Under a tractor's floor a small pinion turns a large steering ring, in an open wheel well. The pinion needs a guard against fingers, leaves and grit. Datum: the pinion's axis, with x toward the ring's centre, and the underside of the aluminium block above it as z = 0.

- Pinion: radius 27.5 mm; its end screw reaches down to z = -33.5.
- Ring: centre at x = 178.75, outside radius 156 mm, underside at z = -26.
- Below the ring a lid turns with it, of 140 mm radius where it passes here, down to z = -50.
- A fixed wall stands at x = -43.
- The block has M8 threads at x = -20, y = ±46; its underside runs from x = -35 to 29 and y = -60 to 60.
- Touch nothing that moves; come off from below.
- 60 a year.

The guard has to close three sides and the bottom and stay open where the teeth mesh. That is a small tray, laser-cut and bent from 1.9 mm S235 and zinc plated. It carries no load, so thin sheet will do.

The side walls stand 32 mm from the axis, 4.5 mm clear of the teeth, and the back wall 35 mm. The floor lies 3.5 mm under the end screw. The side walls end at x = 22, where the ring begins. Below the ring the floor runs on as a tongue to x = 35, with low edges that pass 2 mm under the teeth, and stops almost 4 mm short of the turning lid. So the mesh is covered from below as well.

The side walls turn outward at the top into two feet, with 9 mm holes for the M8 screws. The back wall is narrower than the tray, which leaves the corners open for bending.

CAD program (CadQuery, mm):

```python
"""Pinion guard. x and y are the brief's; z counts from the ground, so the block's underside, the brief's z = 0, lies at 336."""

import cadquery as cq

SKIN = 1.9
BEND = 2  # inside bend radius
CLEAR = 9  # clearance holes

LID_Z = 310
MOUNT_Z = 336
MOUNT_W = 120
MOUNT_SCREWS = [(-20, -46), (-20, 46)]
GUARD_X, GUARD_HALF, GUARD_Z = (-35, 22, 35), 32, 299  # round the steering pinion: its back, its edge at the ring, its edge at the lid


def make_pinion_guard():
    back, edge, tongue = GUARD_X
    brim = MOUNT_W / 2 - 2
    near = [(brim, MOUNT_Z), (GUARD_HALF, MOUNT_Z), (GUARD_HALF, GUARD_Z)]
    far = [(brim, MOUNT_Z - SKIN), (GUARD_HALF + SKIN, MOUNT_Z - SKIN), (GUARD_HALF + SKIN, GUARD_Z - SKIN)]
    hat = near + [(-y, z) for y, z in near[::-1]] + [(-y, z) for y, z in far] + far[::-1]

    def at_bend(e):
        return abs(e.Center().y) < GUARD_HALF + 2 * SKIN

    guard = (
        cq.Workplane("YZ")
        .workplane(offset=back + 4)
        .polyline(hat)
        .close()
        .extrude(tongue - back - 4)
        .edges("|X and (not (>Z or <Z))")
        .filter(at_bend)
        .fillet(BEND)
        .edges("|X and (>Z or <Z)")
        .filter(at_bend)
        .fillet(BEND + SKIN)
    )

    rear = (
        cq.Workplane("XZ")
        .polyline([
            (0, GUARD_Z),
            (back, GUARD_Z),
            (back, MOUNT_Z - 2),
            (back - SKIN, MOUNT_Z - 2),
            (back - SKIN, GUARD_Z - SKIN),
            (0, GUARD_Z - SKIN),
        ])
        .close()
        .extrude(GUARD_HALF - 4, both=True)
        .edges(cq.selectors.NearestToPointSelector((back, 0, GUARD_Z)))
        .fillet(BEND)
        .edges("|Y and <X and <Z")
        .fillet(BEND + SKIN)
    )

    notch = (
        cq.Workplane("XY", origin=((edge + tongue) / 2, 0, LID_Z - 2))
        .rect(tongue - edge, 2 * MOUNT_W)
        .extrude(MOUNT_Z - LID_Z + 2)
    )
    screws = (
        cq.Workplane("XY", origin=(0, 0, MOUNT_Z))
        .pushPoints(MOUNT_SCREWS)
        .circle(CLEAR / 2)
        .extrude(-SKIN)
    )
    return guard.union(rear).cut(notch).cut(screws)


result = make_pinion_guard()
```
